One hand should both free and lift the filter lid of a robotic pool cleaner. Design the latch that hangs under the lid's front edge. Heights are from the deck's top, lengths forward from the rear edge of the deck's latch slot.
- Slot: 32 mm wide, 5.7 mm long, through a deck 3 mm thick.
- Lid: two bosses for 2.9 mm screws, 21 mm either side of the middle, 2.5 mm behind the datum edge, faces 34 mm up.
- Fingers come from a recess whose back wall stands about 17 mm forward. A notch 62 mm wide in that wall's crest has its floor 21.5 mm up. The lid's underside is about 39 mm up there.
- Holds against 25 N that lifts the lid's edge.
- Frees with about 10 N upward; works for years in chlorinated water without rusting.
- 30,000 a year.

A spring, a hook and a finger tab in one piece need a plastic that bends often and does not rust: acetal, injection moulded, with one slide for the room behind the hook.

The spring is a leaf 30 mm wide, 1.3 to 1.4 thick and about 7.5 long, just under the screwed plate. The hook's catch hangs 32 mm below the leaf's middle and bites 2 mm under the deck, with 0.3 mm of play. A swing of 4.6 degrees moves it 2.5 mm and frees it. That takes about 180 N mm; at the tab's front edge, 21 mm from the leaf, it is about 9 N. The leaf then sees 180 / 9 mm³ = 20 MPa.

The tab is 60 mm wide and overhangs the recess by about 6 mm, so the push that frees the hook goes on to lift the lid.

Pulled with 25 N, the hook bears about 2.8 mm behind the leaf, which turns it 1 mm toward release. Half the bite remains.

CAD program (build123d, mm):

```python
"""Lid latch. A hook on a leaf spring under the lid's brow. Lifting its tab with 9 N swings it free, and then lifts the lid.

The deck's top lies at z = 240 and the rear edge of its slot at y = 48; y runs to the rear, z up.
"""

import math
from build123d import *

SIDES = (-1, 1)
DRAFT = 0.6
WALL = 3
SNAP_GAP = 0.15  # behind a barb, so that it always drops in
FAR = 500
SMALL_D = 2.9
BAY_Z = 240
LATCH_Y, LATCH_W, LATCH_T, LATCH_SPRING, LATCH_Z, LATCH_BITE = 45.5, 30, 2.2, 1.4, 274, 2
LATCH_SLOT = (42.3, 48)
LATCH_CATCH = BAY_Z - WALL - 2 * SNAP_GAP
LATCH_SCREW = (21, 50.5)
LATCH_TAB_W = 60
LATCH_TAB = [(25, 266.5), (41.5, 263), (LATCH_Y + 1, 260.5)]


def tan(angle):
    return math.tan(math.radians(angle))


def both(points):
    """Points of the right side, and their mirror images."""
    return [(side * p[0], *p[1:]) for side in SIDES for p in points]


def corners(width, depth, radius=0, at=(0, 0)):
    return [(at[0] + i * width / 2, at[1] + j * depth / 2, radius) for i, j in ((-1, -1), (1, -1), (1, 1), (-1, 1))]


def outline(points, inset=0, z=0):
    """The closed wire through corners (x, y, radius), moved inward by inset."""
    spots = [Vector(p[0], p[1], z) for p in points]
    sense = math.copysign(1, sum(a.cross(b).Z for a, b in zip(spots, spots[1:] + spots[:1])))
    ends = []
    for k, spot in enumerate(spots):
        come, go = (spot - spots[k - 1]).normalized(), (spots[(k + 1) % len(spots)] - spot).normalized()
        turn = math.atan2(come.cross(go).Z, come.dot(go)) * sense
        inward = Vector(0, 0, sense).cross(come + go).normalized()
        spot += inward * (inset / math.cos(turn / 2))
        radius = points[k][2] if len(points[k]) > 2 else 0
        radius = radius and max(radius - inset * math.copysign(1, turn), 0.3)
        reach = radius * abs(math.tan(turn / 2))
        middle = spot + inward * math.copysign(radius * (1 / math.cos(turn / 2) - 1), turn)
        ends.append((spot - come * reach, middle, spot + go * reach) if radius else (spot,))
    edges = []
    for end, following in zip(ends, ends[1:] + ends[:1]):
        edges += [Edge.make_three_point_arc(*end)] if len(end) > 1 else []
        edges.append(Edge.make_line(end[-1], following[0]))
    return Wire(edges)


def drafted(points, z0, z1, draft=DRAFT, inset=0):
    """An outline at z0, extruded to z1 and narrowing on the way."""
    if not draft:
        return Solid.extrude(Face(outline(points, inset, z0)), (0, 0, z1 - z0))
    return Solid.make_loft([outline(points, inset, z0), outline(points, inset + abs(z1 - z0) * tan(draft), z1)], True)


def across(points, x0, x1):
    """A side profile (y, z) extruded from x0 to x1."""
    return Plane.YZ * drafted(points, x0, x1, 0)


back, nose, low, knee = LATCH_Y + LATCH_T, LATCH_SLOT[1] + LATCH_BITE, LATCH_CATCH - 5, LATCH_TAB[-1][1]
arm = [
    (LATCH_Y + 0.1, LATCH_Z - 1), (LATCH_Y, knee), (LATCH_Y + 0.3, LATCH_CATCH), (LATCH_Y + 1, low), (back - 0.2, low), (nose, LATCH_CATCH - 0.8),
    (nose, LATCH_CATCH), (back, LATCH_CATCH), (back, knee + 2), (LATCH_Y + LATCH_SPRING, knee + 4), (LATCH_Y + LATCH_SPRING, LATCH_Z - 1),
]
plan = [(LATCH_TAB_W / 2, LATCH_TAB[0][0], 4), (LATCH_TAB_W / 2, LATCH_Y - 7, 2), (LATCH_W / 2 - 2.5, LATCH_Y + 1)]
with BuildPart() as latch:
    with BuildSketch(Plane.XY.offset(LATCH_Z)):
        with Locations((0, LATCH_Y + 5.4)):
            RectangleRounded(2 * LATCH_SCREW[0] + 8, 9, 2)
        with Locations((0, LATCH_Y + 1.1)):
            Rectangle(LATCH_W, 2)
        with Locations(*both([LATCH_SCREW])):
            Circle(SMALL_D / 2 + 0.25, mode=Mode.SUBTRACT)
    extrude(amount=-2)
    add(across(arm, -FAR, FAR) & drafted(corners(LATCH_W, FAR), LATCH_Z, low))
    add(drafted(plan + [(-x, *rest) for x, *rest in plan[::-1]], knee, LATCH_Z, 0) & across(LATCH_TAB + [(y, z + WALL) for y, z in LATCH_TAB[::-1]], -FAR, FAR))

result = latch.part
```
